We need the upright of a welding robot's pedestal. It is welded between a floor plate, 560 × 580 mm, whose upper face is 20 mm above the floor, and a top plate, 370 mm square, whose underside is at 677 mm. The top plate is faced after welding.

Measured from the centre line, four M16 nuts sit under the top plate at ±150, ±150 mm and must take a spanner. Floor anchors with 30 mm washers stand at x = ±230 mm, with y = 0 and ±250 mm.

The hardest stop of the arm puts about 3.5 kN m of bending and 1.4 kN m of torsion into the column. It may tilt the top by no more than 0.1 mrad, since the torch works up to 2 m away. Dry workshop, spatter. 1,000 a year.

The tilt limit decides this part, not strength. A round tube resists bending equally in every direction the arm can point, and takes the torsion well.

I choose standard pipe, 355.6 × 8 mm, in S235, which welds easily. Its second moment of area is 1.32 × 10⁸ mm⁴, so the tilt is 3.5 × 10⁶ × 657 / (210,000 × 1.32 × 10⁸) = 0.08 mrad. The bending stress is only about 5 MPa.

The nuts limit the diameter. They sit 212 mm from the centre, and the pipe's radius of 178 leaves about 20 mm to their corners for an open spanner. The nearest anchor washers are 37 mm clear.

The length is 677 − 20 = 657 mm, sawn square at both ends. No turning is needed, because the facing cut on the top plate removes the error of saw and weld. The pipe has no holes, and is painted with the finished pedestal.

The part in CadQuery (millimetres):

```python
"""Pedestal column. It stands on z = 0, the upper face of the floor plate, 20 mm above the floor."""

import cadquery as cq

PEDESTAL_H = 700
FLOOR_T = 20
COLUMN_D, COLUMN_WALL = 355.6, 8
TOP_T = 23

result = (
    cq.Workplane("XY")
    .circle(COLUMN_D / 2)
    .circle(COLUMN_D / 2 - COLUMN_WALL)
    .extrude(PEDESTAL_H - FLOOR_T - TOP_T)
)
```
